A drone's camera sits in a small head that tilts 90 degrees up and down. The housing is split level through its tilt axis; this is the upper half.

From the middle of that axis (x right, y forward):
- Cheeks at x = ±9.45 have 4.3 mm bearing seats out to ±10.5. A 0.5 mm foam washer on each side is to be squeezed by 30%.
- On the right, a gear 1.4 mm wide starts at x = 10.5. Its bore is 3 mm with flats 2.2 mm apart, and it brings up to 19 mN m.
- On the left, the camera's 0.8 mm lead leaves along the axis.
- The camera's 9 x 9 x 0.8 mm board spans y = 1.8 to 2.6, with an 8 mm square holder ahead of it.
- A bezel with a 10.8 mm spigot enters the front face at y = 6.9.
- The lower half has 1.3 mm pegs, 2.5 mm long, at (±4.6, -4.1).
- A fixed wall stands 11.6 mm behind the axis, and the head may not rub on it.

Yearly need: 200,000.

Splitting on the axis lets half of each trunnion, the lead's bore and the camera's pocket all draw straight out of a two-part mould. The material is ABS with 1.1 mm walls, because it cements well to the other half.

The washers set the width: 9.45 less 0.35 mm of squeezed foam gives 9.1 mm a side. The trunnions are 4.2 mm thick, with 0.1 mm of play. The left one has a 2.2 mm bore for the lead. The right one ends in a flatted stub for the gear. Once cemented, the stub sees less than 9 MPa at 19 mN m, taken as a 2.2 mm square.

Two ribs leave a 1.0 mm slot for the camera's board. Two bosses with 1.5 mm bores take the pegs.

The upper rear edge has a 1.4 mm round. Left sharp, that corner would swing at just over 11.6 mm and rub on the wall. Rounded, it passes at 11.1 mm.

The model, in build123d:

```python
"""Head top."""

import math
from functools import cache
from build123d import *

HEAD_WALL = 1.1
DRAFT = 1
RIB_DRAFT = 0.6
PLAY = 0.2  # across the pegs and the camera's holder; the trunnions' seats give them 0.1
PILOT_D = 1.1
PEG_D, PEG_L = 1.3, 2.5
DECK = 33
HEAD_W, HEAD_H, HEAD_R, HEAD_FRONT, HEAD_BACK, HEAD_EDGE = 18.2, 16.4, 3.6, 6.9, 8.4, 1.4
BEZEL_SPIGOT = 11
TRUNNION_D = 4.2
TRUNNION_BORE = 2.2
HEAD_PEGS = [(-4.6, -4.1), (4.6, -4.1)]
LENS_L = 2
HOLDER_W = 8
HOLDER_L = 3
SENSOR_T = 0.8
LENS_Y = 7.6
GEAR_X = 10.5
GEAR_W = 1.4
STUB_D, STUB_FLATS = 3, 2.2


def tan(degrees):
    return math.tan(math.radians(degrees))


def level(z, way=1, at=(0, 0)):
    """A level sketch plane that faces up (1) or down (-1)."""
    return Plane((*at, z), x_dir=(way, 0, 0), z_dir=(0, 0, way))


def pad(w, length, root, tip, at=(0, 0), r=0, lean=RIB_DRAFT):
    """A rib, pad or pocket between two heights: w x length at its tip, drafted toward its root."""
    face = level(tip, 1 if tip > root else -1, at)
    with BuildPart() as p:
        with BuildSketch(face):
            if r:
                RectangleRounded(w, length, r)
            else:
                Rectangle(w, length)
        extrude(amount=-abs(tip - root))
        if lean:
            draft(p.faces().sort_by(Axis.Z)[1:-1], face, lean)
    return p.part


def post(d, root, tip, at=(0, 0), lean=RIB_DRAFT):
    """A boss, peg or cored hole between two heights: d at its tip, drafted toward its root."""
    high, base = abs(tip - root), level(root, 1 if tip > root else -1, at)
    return Solid.make_cone(d / 2 + high * tan(lean), d / 2, high, base) if lean else Solid.make_cylinder(d / 2, high, base)


def pilot(mouth, floor, at, d=PILOT_D, straight=0):
    """A cored hole for a screw or peg, with its lead-in; a seat stays straight for the length that it grips."""
    way = 1 if floor > mouth else -1
    start = mouth + way * straight
    steps = [post(d, mouth, start, at, 0)] if straight else []
    steps += [post(d - 2 * abs(floor - start) * tan(RIB_DRAFT), start, floor, at)] if abs(floor - start) > 0.01 else []
    return post(d - 0.1, mouth, mouth + way * 0.3, at, 40) + steps


def across(d, x0, x1, y, z=DECK):
    """A cylinder along x."""
    return Solid.make_cylinder(d / 2, x1 - x0, Plane((x0, y, z), x_dir=(0, 1, 0), z_dir=(1, 0, 0)))


def slab(z0, z1, y0=-100, y1=100, x0=-100, x1=100):
    return Solid.make_box(x1 - x0, y1 - y0, z1 - z0, Plane((x0, y0, z0)))


def head_body(wall=0):
    with BuildPart() as p:
        with BuildSketch(Plane.XZ.offset(wall - HEAD_FRONT)) as s:
            half, high = HEAD_W / 2 - wall, HEAD_H / 2 - wall
            Polygon((half, 0), (half - high * tan(DRAFT), high), (high * tan(DRAFT) - half, high), (-half, 0), (high * tan(DRAFT) - half, -high), (half - high * tan(DRAFT), -high), align=None)
            fillet([v for v in s.vertices() if abs(v.Y) > 1], HEAD_R - wall)
        extrude(amount=HEAD_FRONT + HEAD_BACK - 2 * wall)
        add(pad(HEAD_W + 2, HEAD_FRONT + HEAD_BACK - 2 * wall - HEAD_H * tan(DRAFT), 0, HEAD_H / 2, (0, (HEAD_FRONT - HEAD_BACK) / 2), lean=DRAFT), mode=Mode.INTERSECT)
        back = p.faces().sort_by(Axis.Y)[0]
        fillet([e for e in back.edges() if e.center().Z > 1], HEAD_EDGE - wall)
    return p.part


@cache
def head_half():
    """The upper half of the housing, with half of each trunnion and of the module's pocket."""
    sensor = LENS_Y - LENS_L - HOLDER_L - SENSOR_T / 2
    with BuildPart() as p:
        add(head_body())
        add(across(TRUNNION_D, PLAY - GEAR_X - 0.1, GEAR_X, 0, 0))
        add(across(STUB_D, GEAR_X, GEAR_X + GEAR_W, 0, 0) & slab(0, STUB_FLATS / 2))
        add([head_body(HEAD_WALL), slab(-5, 0), across(TRUNNION_BORE, -GEAR_X - 1, 0, 0, 0)], mode=Mode.SUBTRACT)
        roof, slot = (HEAD_H - HEAD_WALL) / 2, (SENSOR_T + HEAD_WALL) / 2 + 0.1
        add([pad(HOLDER_W + 3, HEAD_WALL, roof, 0, (0, sensor + slot)), pad(4, HEAD_WALL, roof, 0, (0, sensor - slot)),
             *[post(PEG_D + PLAY + 2 * HEAD_WALL, roof, 0, at) for at in HEAD_PEGS]])
        add(pad(HOLDER_W + PLAY, 2, 0, (HOLDER_W + PLAY) / 2, (0, sensor + SENSOR_T / 2 + 1)), mode=Mode.SUBTRACT)
        with Locations(Plane.XZ.offset(-HEAD_FRONT)):
            Hole(BEZEL_SPIGOT / 2, HEAD_WALL + 0.3)
    return p.part


@cache
def make_head_top():
    with BuildPart() as p:
        add(head_half())
        add([pilot(0, 6, at, PEG_D + PLAY, PEG_L) for at in HEAD_PEGS], mode=Mode.SUBTRACT)
    return p.part


result = make_head_top()
```
